In an electric cylinder, a hollow rotor holds a long roller nut. Your part closes the rotor's rear end, backs the nut, runs in the rear bearing and turns the encoder, at 3,000 rpm.

Datum is the nut's rear face, 25 mm inside and 30 outside. It pushes rearward with 5,250 N at peak. The rotor tube has a 30 mm bore there, M32 x 1 from 6.5 mm, and ends at 14 mm.

A stop washer 1.5 mm thick and a buffer, 26.8 mm outside and 8 long, sit behind the nut and are pressed together by 0.5 mm. The rod's 12 mm end can enter 7 mm past the datum. The bearing, 17 mm bore and 10 wide, starts at 17 mm. The encoder's hub has an 8 mm bore, bottoms at 42 mm and takes an M3 screw on the axis. Grease must reach the screw from behind, with that M3 screw out. 500 pieces a year.

One turned piece in C45 keeps thread, bearing seat and encoder stub on one axis; the seats are then ground.

The front is a cup, 27 mm across and 9 deep, for buffer and washer. When the rod's end is 7 mm in, 2 mm remain to the 5 mm floor. The cup's rim, 1.5 mm thick, backs the nut on about 100 mm², so peak thrust gives some 50 MPa. The M32 x 1 thread catches about 7 turns. Over a cylinder of that length the thrust is only some 8 MPa in shear.

Behind the thread, a 21 mm shoulder sets the bearing at 17 mm, on a 17.01 mm seat for a light press. The 7.99 mm stub slides into the encoder's hub.

A bore runs through the whole part: 5 mm wide from the cup, then narrowed for the M3 thread. It is the grease way, and the hub's screw shuts it. Two 3 mm holes in the rear face take a pin spanner.

CAD program (build123d, mm):

```python
"""Small rotor plug. Clamps the roller nut, holds the rear buffer, carries the rear bearing and turns the encoder. Its bore is the screw's grease way, which the hub screw shuts.
Tightened to only 20 N m, as it pushes, through the roller nut, against the lock nut that preloads the rotor's front bearings."""

import math
from types import SimpleNamespace
from build123d import *

FRAME_SIZES = dict(  # small frame, large frame
    name=("Small", "Large"),
    stands_at=((-3, 0), (183, -15)),
    yaw=(0, 0.5),
    stroke=(100, 150),
    drawn_out=(0, 65),
    lead=(2.5, 3),
    rated_n=(3500, 7000),
    peak_n=(5250, 10500),
    rated_nm=(1.75, 4.78),
    motor_kw=(0.55, 1.5),
    # housing
    side=(65, 85),
    corner_r=(7, 9),
    cap_l=(14, 15),
    body_l=(160, 225),
    housing_l=(38, 45),
    boss_d=(32, 44),
    boss_l=(14, 18),
    flat_w=(38, 50),  # of the body, between the tie rods' channels
    flute_r=(0.8, 1),
    flute_first=(8.5, 11),
    flute_pitch=(2.6, 3.4),
    web_d=(51, 70),  # the extruded hole, left as the bearings' shoulder
    pocket_d=(56, 64),  # room for the encoder
    service_r=(22, 28),  # the wire way
    earth_r=(23, 27),  # the earth screw
    dowel_at=((14, -29), (20, -39)),
    # extended tie rods: sunk DIN 546 nuts hold the cylinder together, DIN 6923 nuts hold it to the machine
    tie_pitch=(50, 66),
    tie_d=(5, 6),
    tie_thread=(0.8, 1),
    tie_hole=(5.5, 6.6),
    tie_proud=(12, 16),  # room for the machine's flange, up to 6 or 9 thick under the nuts
    tie_nut_af=(8, 10),
    tie_nut_flange=(11.8, 14.2),
    cap_nut=((9, 4.2), (11, 5)),  # diameter, height; tightened to 4 and 7 N m
    cap_nut_slot=((2, 1.5), (2.5, 2)),
    cap_nut_well=((9.5, 4.5), (11.5, 5.5)),
    # push rod
    rod_d=(18, 25),
    rod_proud=(4, 4),  # of the boss, when fully in
    flats_af=(15, 22),
    flats_l=(8, 12),
    end_d=(12, 16),  # ISO 4395 rod ends M12 x 1.25 and M16 x 1.5
    end_pitch=(1.25, 1.5),
    end_l=(30, 35),
    stub_d=(10, 14),
    stub_thread=(8, 12),
    stub_pitch=(1, 1.25),
    stop_ring_t=(3, 4),
    rod_nut_l=(4, 5),
    rod_nut_neck=(5, 8),
    bush=((20, 15), (28, 20)),  # outside, length
    wiper_d=(26, 35),
    # roller screw, by pitch diameters
    screw_d=(15, 21),
    roller_d=(5, 7),
    screw_l=(30, 38),
    nut_od=(30, 41),
    # End stops. A rotor that coasts in at full speed (13 and 54 J) presses its buffer 2 and 4 further, with 4 and 8 kN.
    # The rod slides on a coated washer, so that 1 to 2 and 4 to 7 N m free it again, under the motors' peak.
    buffer=((22, 8), (30, 14)),  # bore and free length, 55 Shore D
    # rotor and bearings
    thrust_type=(7907, 7009),
    thrust=((35, 55, 10), (45, 75, 16)),
    rear_type=(6003, 6004),
    rear=((17, 35, 10), (20, 42, 12)),
    rear_shoulder=(21, 25),
    wave_t=(0.5, 0.6),  # strip of the rear bearing's wave washer
    cap_recess_d=(46, 62),  # and the ring nut's bore
    lock_nut_d=(42, 54),
    pin_hole_d=(3, 4),  # for pin spanners
    collar_d=(39.5, 53),
    magnet_seat=(36, 47),
    plug_thread=(32, 43),
    # motor
    stator_od=(58, 76),
    stator_id=(42, 55),
    stator_shrink=(0.1, 0.12),  # set with the body at 150 C; still tight at the loose limits with the motor at its cut-out
    stack_z=(69, 114),
    stack_l=(50, 86),
    winding_od=(52, 68),
    winding_l=(9, 12),
    tooth_w=(4.5, 6),
    # blocks on top: power, then feedback
    block_z=((138, 201), (205, 263)),
    block_screw=(2.5, 3),
    block_screws=(((-11.2, 0), (11.2, 0)), ((-14.7, -14.7), (14.7, -14.7), (14.7, 14.7), (-14.7, 14.7))),
    block_thread_l=(3.9, 5),  # blind, so that no water follows a screw in
    wire_hole_back=(0, 10),
    # labels: width, length, front edge
    rating_label=((35, 68, 17), (44, 70, 17)),
    serial_label=((18, 38, 87), (15, 44, 110)),
)
EDGE = 0.5  # chamfers and lead-ins
SLIP = 0.04  # play of pilots and bonded seats
RUN = 0.03  # play of the chromed rod in its ISO 3547 bush
CHROME = 0.01  # on the running face, which is ground under size by it
TIGHT = 0.01  # bearing seats are k6
HOUSING_WEB = 3
GROOVE_W = 2
GROOVE_LAND = 1.5
WIPER_L, WIPER_LAND = 5, 1
OVERTRAVEL = 2
BUFFER_SQUEEZE = 0.5
WASHER_T = 1.5
LIP_T, LOCK_THREAD_L, RING_NUT_L, RUNNING_GAP = 3, 12, 10, 1
TAKE_UP = 1  # free travel of lock nut, ring nut and roller nut, so that the narrowest ISO 492 thrust pair is clamped too
FINE_PITCH = 1
RELIEF_W = 2.5
PLUG_PILOT_L, PLUG_FLOOR, PLUG_SHOULDER_L, GREASE_WAY_D = 4, 5, 3, 5
PLUG_PIN_DEPTH = 3
MAGNET_OVER = 2
WAVE_H = 2
EARTH_ANGLE = 35
ENCODER_BORE = 8
ENCODER_SEAT = 10
COARSE = {2.5: 0.45, 3: 0.5, 4: 0.7, 5: 0.8, 6: 1}  # ISO 261 pitches


def frame(column):
    """One frame's sizes, with the stations along its axis that follow from them."""
    f = SimpleNamespace(**{key: pair[column] for key, pair in FRAME_SIZES.items()})
    f.housing_z = f.cap_l + f.body_l
    f.cover_z = f.housing_z + f.housing_l
    f.bush_z = -f.boss_l + WIPER_L + WIPER_LAND
    f.recess_z = f.bush_z + f.bush[1]
    f.lock_nut_z = f.recess_z + RUNNING_GAP
    f.nut_id = f.screw_d + 2 * f.roller_d
    f.well_d, f.well_l = f.nut_id + 2, f.buffer[1] - BUFFER_SQUEEZE + WASHER_T  # for a buffer and its washer
    f.nut_z = f.lock_nut_z + LIP_T + f.well_l
    f.bearing_z = f.nut_z + LOCK_THREAD_L
    f.collar_z = f.bearing_z + 2 * f.thrust[2]
    f.ring_thread, f.pilot_d = f.thrust[1] + 2, f.thrust[1] + 3
    f.spigot_l = f.bearing_z - RING_NUT_L - RUNNING_GAP - f.cap_l
    f.front_groove_z = f.cap_l + f.spigot_l - GROOVE_LAND - GROOVE_W
    f.pack_l = f.stop_ring_t + f.screw_l + f.rod_nut_l
    f.stub_l = f.pack_l + f.rod_nut_neck
    f.neck_d = f.stub_thread + 4
    f.nut_l = f.stroke + f.pack_l + 2 * OVERTRAVEL
    f.tube_z = f.nut_z + TAKE_UP
    f.plug_z = f.nut_z + f.nut_l
    f.plug_l = f.well_l + PLUG_FLOOR
    f.rear_z = f.plug_z + f.plug_l + PLUG_SHOULDER_L
    f.web_z = f.rear_z + f.rear[2] + WAVE_H
    f.pocket_z = f.web_z + HOUSING_WEB
    f.floor_z = f.rear_z - 1.5
    f.magnet_z = f.stack_z - MAGNET_OVER
    f.magnet_l = f.stack_l + 2 * MAGNET_OVER
    f.shoulder_z = f.nut_z + OVERTRAVEL + f.stroke - f.drawn_out
    f.rod_l = f.shoulder_z + f.drawn_out + f.boss_l + f.rod_proud
    f.rod_ground = f.rod_d - RUN - 2 * CHROME
    f.stub_flat = f.stub_thread / 2 + 0.2
    f.ring_d = f.nut_id - 1
    f.stator_bore, f.stator_seat = f.stator_od + SLIP, f.stator_od - f.stator_shrink
    f.plug_pin_r = (f.rear_shoulder + f.pin_hole_d + 1) / 2
    f.ring_pin_r = (f.cap_recess_d + f.ring_thread - FINE_PITCH) / 4
    f.rod_nut_pin_r = (f.stub_thread + f.ring_d) / 4
    f.earth_at = (f.earth_r * math.cos(math.radians(EARTH_ANGLE)), f.earth_r * math.sin(math.radians(EARTH_ANGLE)))
    f.ties = [(x * f.tie_pitch / 2, y * f.tie_pitch / 2) for x, y in ((-1, -1), (1, -1), (1, 1), (-1, 1))]
    return f


SMALL = frame(0)
UP = (Align.CENTER, Align.CENTER, Align.MIN)
DOWN = (Align.CENTER, Align.CENTER, Align.MAX)


def chamfered(corners):
    """(diameter, z) points of a closed outline; a corner with a third number is broken by that much."""
    points = []
    for k, (d, z, *edge) in enumerate(corners):
        if not edge:
            points.append((d, z))
            continue
        for to in (corners[k - 1], corners[(k + 1) % len(corners)]):
            share = edge[0] / math.hypot((to[0] - d) / 2, to[1] - z)
            points.append((d + (to[0] - d) * share, z + (to[1] - z) * share))
    return points


def half_section(*corners):
    """The sketch of a turned shape, to be revolved about z."""
    with BuildSketch(Plane.XZ) as section:
        Polygon(*[(d / 2, z) for d, z in chamfered(corners)], align=None)
    return section.sketch


def tapped(d, engaged):
    """Depth of a blind thread for a screw that goes in so far."""
    return engaged + 2 * COARSE[d]


S = SMALL
f = S

seat, shoulder, stub = f.rear[0] + TIGHT, f.plug_l + PLUG_SHOULDER_L, ENCODER_BORE - TIGHT
seat_end, end = shoulder + f.rear[2], f.pocket_z + ENCODER_SEAT - f.plug_z
with BuildPart() as plug:
    revolve(half_section(
        (f.well_d, 0), (f.nut_od, 0, 0.3), (f.nut_od, PLUG_PILOT_L + RELIEF_W), (f.plug_thread, PLUG_PILOT_L + RELIEF_W),
        (f.plug_thread, f.plug_l, 0.7), (f.rear_shoulder, f.plug_l), (f.rear_shoulder, shoulder), (seat, shoulder), (seat, seat_end, EDGE),
        (stub, seat_end), (stub, end, EDGE), (0, end), (0, f.well_l), (f.well_d, f.well_l)), Axis.Z)
    Cylinder(GREASE_WAY_D / 2, seat_end - 2, align=UP, mode=Mode.SUBTRACT)
    with Locations((0, 0, end)):
        Hole((3 - COARSE[3]) / 2)
        Hole(3 / 2, tapped(3, 6))
    with Locations((0, 0, f.plug_l)):
        with PolarLocations(f.plug_pin_r, 2):
            Cylinder(f.pin_hole_d / 2, PLUG_PIN_DEPTH, align=DOWN, mode=Mode.SUBTRACT)

result = plug.part
```
